Design the cover that closes a small gearbox from above. Pupils watch the gears through it. Measure from the wheel axle on the split plane: x towards the motor axis, y outward, z up.

The lower half, x −11 to 23.5 and y 8 to 71, holds half of each seat:

- motor on x 11.5: can y 10 to 35, 20.1 round, 15.1 across horizontal flats; front boss 6.1; rear boss 10 and tags 13.6 wide stick out inward;
- axle bushes, 6 outside, at y 36.8–40.8 and 67–71, with 9 mm flanges;
- axle, 3 round, whose inner end at y 36.7 bears inward on the end of its seat;
- gear pin 3 × 24 on x 11.5, from y 45.8;
- gears 17.3 across on both axes; those on the pin take up y 47.5–64.8 and have to be kept there.

Tapping screws of 2.2 mm come up through the lower half and stand 7 mm above the split, at (−3.8, 29), (19.4, 66.9) and (±7.3, 67.5). The first two holes have sockets 4.7 wide and 2.7 deep. The outer bush pushes up with 127 N. The robot's deck is at z 11. We need 600 a year.

The cover has to be clear and has to hold screws, so it is moulded in copolyester, with 1.8 mm walls, a 1.5 mm roof and 1° of draft.

It is 10.5 mm high, which leaves 0.5 mm under the deck. Inside, the roof is 9 mm above the axle, and the gear tips reach 8.6 mm.

The two screws beside the outer bush share its 127 N, about 63 N each. With some 5 mm of full thread in the plastic, the shear is 63 / (π × 2.2 × 5.2) = 1.8 MPa. The pilots are 1.8 mm and slightly tapered for the core pins. These two bosses are slim, 5.2 mm, to fit beside the bush; the other two are 6.8 mm.

Two 4.5 mm spigots drop into the sockets and line up the half-seats. The seats for bushes and pin are 0.08 mm small, so tightening the screws clamps them. Angled lead-ins along the split guide the parts in as the cover comes down.

The model, in build123d:

```python
"""Case lid."""

from build123d import *

NOTCH_Y = 71
MODULE = 0.5
PINION_TEETH = 13
WHEEL_TEETH = 33
CENTRES = MODULE * (PINION_TEETH + WHEEL_TEETH) / 2
GEAR_RIM_D = 12.4  # inside of the toothed rim
NOSE_D = 5
DOUBLE_GEAR_L = 7.1
FIRST_GEAR_L = 10.1  # the fourth gear is the same moulding; its long pinion drives the whole face of the output gear
OUTPUT_GEAR_L = 8.6
GEAR_GAP = 0.1
MOTOR_D = 20.1
MOTOR_FLATS = 15.1
MOTOR_L = 25
MOTOR_BOSS_D = 6.1
REAR_BOSS_D = 10
CASE_X = (-11, 23.5)
CASE_Y = (8, NOTCH_Y)
CASE_R, ROOM_R = 2.5, 0.9
LID_H = 10.5
WALL = 1.8
FLOOR, FLOOR_R = 1.5, 0.5
DRAFT, PIN_DRAFT = 1, 0.6
MOTOR_Y = 35  # the can's front face
MOTOR_PLAY = 0.2  # at each end, and all round the can
BULKHEAD_Y = MOTOR_Y + MOTOR_PLAY
LAY_RIB_Y, LAY_RIB_X, LAY_RIB_T = 44.9, 5.5, 2.4
BUSH_RIBS_X, BUSH_RIB_T = (-3.4, 0, 3.4), 1.5  # over the inner bush
CRADLE_Y, CRADLE_T, CRADLE_Z = (18, 29), 1.2, 4.5
TAG_WINDOW = (16, REAR_BOSS_D + 1)
SEAT_SQUEEZE = 0.08  # the split seats are so much smaller than the bushes and the lay shaft
SEAT_LEAD_IN, WALL_LEAD_IN = 0.3, 0.5
SPIGOT_SCREWS = [(-3.8, CRADLE_Y[1]), (19.4, 66.9)]
BUSH_SCREWS = [(side * 7.3, 67.5) for side in (-1, 1)]
CASE_SCREWS = SPIGOT_SCREWS + BUSH_SCREWS
BOSS_D = 6.8
SLIM_BOSS_D = 5.2
BOSS_PILOT = 1.8
LID_SPIGOT_D = 4.5
LID_SPIGOT_L = 2.4
BUSH_D = 6
BUSH_L = 4
BUSH_FLANGE_D = 9
BUSH_FLANGE_T = 1.5
SEAT_GAP = 0.1
SHAFT_Y = 36.7
THRUST_GAP = 0.05  # the shaft's inner end meets the floor of its blind seat before the idle gears are pinched
SHAFT_CHAMFER = 0.3
LAY_D, LAY_L, LAY_Y = 3, 24, 45.8
OUTER_BUSH_Y = CASE_Y[1] - BUSH_L + BUSH_FLANGE_T
OUTPUT_GEAR_Y = OUTER_BUSH_Y - BUSH_FLANGE_T - GEAR_GAP - OUTPUT_GEAR_L
GEAR_STEP = (DOUBLE_GEAR_L + GEAR_GAP) / 2  # from each wheel to the next, from the second gear on
FOURTH_GEAR_Y, THIRD_GEAR_Y, SECOND_GEAR_Y = (OUTPUT_GEAR_Y - k * GEAR_STEP for k in (1, 2, 3))
FIRST_GEAR_Y = THIRD_GEAR_Y - GEAR_GAP - FIRST_GEAR_L
INNER_BUSH_Y = FIRST_GEAR_Y - GEAR_GAP - BUSH_FLANGE_T
OUTER_RIB_Y = FOURTH_GEAR_Y + FIRST_GEAR_L + GEAR_GAP
DOWN = (Align.CENTER, Align.CENTER, Align.MAX)


def motor_section(less=0):
    with BuildSketch() as section:
        Circle((MOTOR_D - less) / 2)
        Rectangle(2 * MOTOR_D, MOTOR_FLATS - less, mode=Mode.INTERSECT)
    return section.sketch


def case_outside(height, way):
    """The outer form of a case half; way is -1 for the tray and 1 for the lid."""
    with BuildPart() as outside:
        with BuildSketch():
            with Locations((sum(CASE_X) / 2, sum(CASE_Y) / 2)):
                RectangleRounded(CASE_X[1] - CASE_X[0], CASE_Y[1] - CASE_Y[0], CASE_R)
        extrude(amount=way * height, taper=DRAFT)
        fillet(outside.faces().sort_by(Axis.Z)[0 if way < 0 else -1].edges(), FLOOR)
    return outside.part


def bosses(places, d, top, foot):
    """Round bosses of diameter d at z = top, which widen toward their floor at z = foot."""
    with BuildPart() as part:
        with BuildSketch(Plane.XY.offset(top)):
            with Locations(*places):
                Circle(d / 2)
        extrude(amount=foot - top, taper=-DRAFT)
    return part.part


def case_room(height, way):
    """The hollow of a case half: motor room and gear room, less the ribs, pads and bosses that stand in them."""
    x0, x1 = CASE_X[0] + WALL, CASE_X[1] - WALL
    depth = height - FLOOR
    with BuildPart() as cradle:
        with BuildSketch(Plane.XY.offset(way * CRADLE_Z)):
            with Locations(*[((x0 + x1) / 2, y) for y in CRADLE_Y]):
                Rectangle(x1 - x0 + WALL, CRADLE_T)
        extrude(amount=way * (height - CRADLE_Z), taper=-DRAFT)
        with BuildSketch(Plane.XZ.offset(-MOTOR_Y)):  # the can's bed
            with Locations((CENTRES, 0)):
                add(motor_section(less=-2 * MOTOR_PLAY))
        extrude(amount=MOTOR_L, mode=Mode.SUBTRACT)
    with BuildPart() as room:
        with BuildSketch():
            for y0, y1 in ((CASE_Y[0] + WALL, BULKHEAD_Y), (BULKHEAD_Y + WALL, CASE_Y[1] - WALL)):
                with Locations(((x0 + x1) / 2, (y0 + y1) / 2)):
                    RectangleRounded(x1 - x0, y1 - y0, ROOM_R)
        extrude(amount=way * depth, taper=DRAFT)
        fillet(room.edges().group_by(Axis.Z)[0 if way < 0 else -1], FLOOR_R)
        for x, y, length, thickness in (
            (LAY_RIB_X, LAY_RIB_Y, CASE_X[1] - LAY_RIB_X, LAY_RIB_T),  # two ribs carry the lay shaft
            (BUSH_SCREWS[1][0], OUTER_RIB_Y, CASE_X[1] - BUSH_SCREWS[1][0], WALL),
            *[(x - BUSH_RIB_T / 2, BULKHEAD_Y + WALL / 2, BUSH_RIB_T, INNER_BUSH_Y - SEAT_GAP - BULKHEAD_Y - WALL / 2) for x in BUSH_RIBS_X],
            (BUSH_SCREWS[0][0], OUTER_BUSH_Y + SEAT_GAP, 2 * BUSH_SCREWS[1][0], WALL),  # a pad behind the outer bush's flange
        ):
            with BuildSketch():
                with Locations((x, y)):
                    Rectangle(length, thickness, align=Align.MIN)
            extrude(amount=way * height, taper=-PIN_DRAFT, mode=Mode.SUBTRACT)
        add(cradle.part, mode=Mode.SUBTRACT)
        add(bosses(SPIGOT_SCREWS, BOSS_D, 0, way * height), mode=Mode.SUBTRACT)
        add(bosses(BUSH_SCREWS, SLIM_BOSS_D, 0, way * height), mode=Mode.SUBTRACT)
    return room.part


def case_seats():
    """What is cut along the parting of both halves: the seats of bushes, lay shaft and motor, their lead-ins, and the window."""
    with BuildPart() as seats:
        for x, d, y0, y1 in (
            (0, BUSH_D - SEAT_SQUEEZE, SHAFT_Y - THRUST_GAP, CASE_Y[1]),  # blind: its floor is the output shaft's thrust pad
            (CENTRES, MOTOR_BOSS_D + SEAT_GAP, MOTOR_Y, INNER_BUSH_Y),
            (CENTRES, LAY_D - SEAT_SQUEEZE, LAY_Y - SEAT_GAP, LAY_Y + LAY_L + SEAT_GAP),
        ):
            with BuildSketch(Plane.XZ.offset(-y1)):
                with Locations((x, 0)):
                    Circle(d / 2)
                    for turn in (0, 180):
                        Trapezoid(d + 2 * SEAT_LEAD_IN, 2 * SEAT_LEAD_IN, 45, rotation=turn, align=(Align.CENTER, Align.MIN))
            extrude(amount=y1 - y0)
        for x, y, width in (  # the walls' edges guide the flanges and the lay gears in between them
            (0, INNER_BUSH_Y - SEAT_GAP, BUSH_FLANGE_D), (0, OUTER_BUSH_Y + SEAT_GAP, BUSH_FLANGE_D),
            (CENTRES, LAY_RIB_Y + LAY_RIB_T, GEAR_RIM_D), (CENTRES, OUTER_RIB_Y, NOSE_D),
        ):
            with BuildSketch(Plane.YZ.offset(x)):
                with Locations((y, 0)):
                    RegularPolygon(WALL_LEAD_IN, 4)
            extrude(amount=width / 2, both=True)
        with BuildSketch(Plane.XZ.offset(-CASE_Y[0])):  # window for the motor's rear boss and tags
            with Locations((CENTRES, 0)):
                SlotOverall(*TAG_WINDOW)
        extrude(amount=-2 * WALL)
    return seats.part


with BuildPart() as lid:
    add(case_outside(LID_H, 1))
    for hollow in (case_room(LID_H, 1), case_seats()):
        add(hollow, mode=Mode.SUBTRACT)
    with Locations(*SPIGOT_SCREWS):
        Cylinder(LID_SPIGOT_D / 2, LID_SPIGOT_L, align=DOWN)
    chamfer(lid.edges().group_by(Axis.Z)[0], SHAFT_CHAMFER)
    with BuildSketch(Plane.XY.offset(-LID_SPIGOT_L)):
        with Locations(*CASE_SCREWS):
            Circle(BOSS_PILOT / 2)
    extrude(amount=LID_SPIGOT_L + LID_H - FLOOR, taper=PIN_DRAFT, mode=Mode.SUBTRACT)

result = lid.part
```
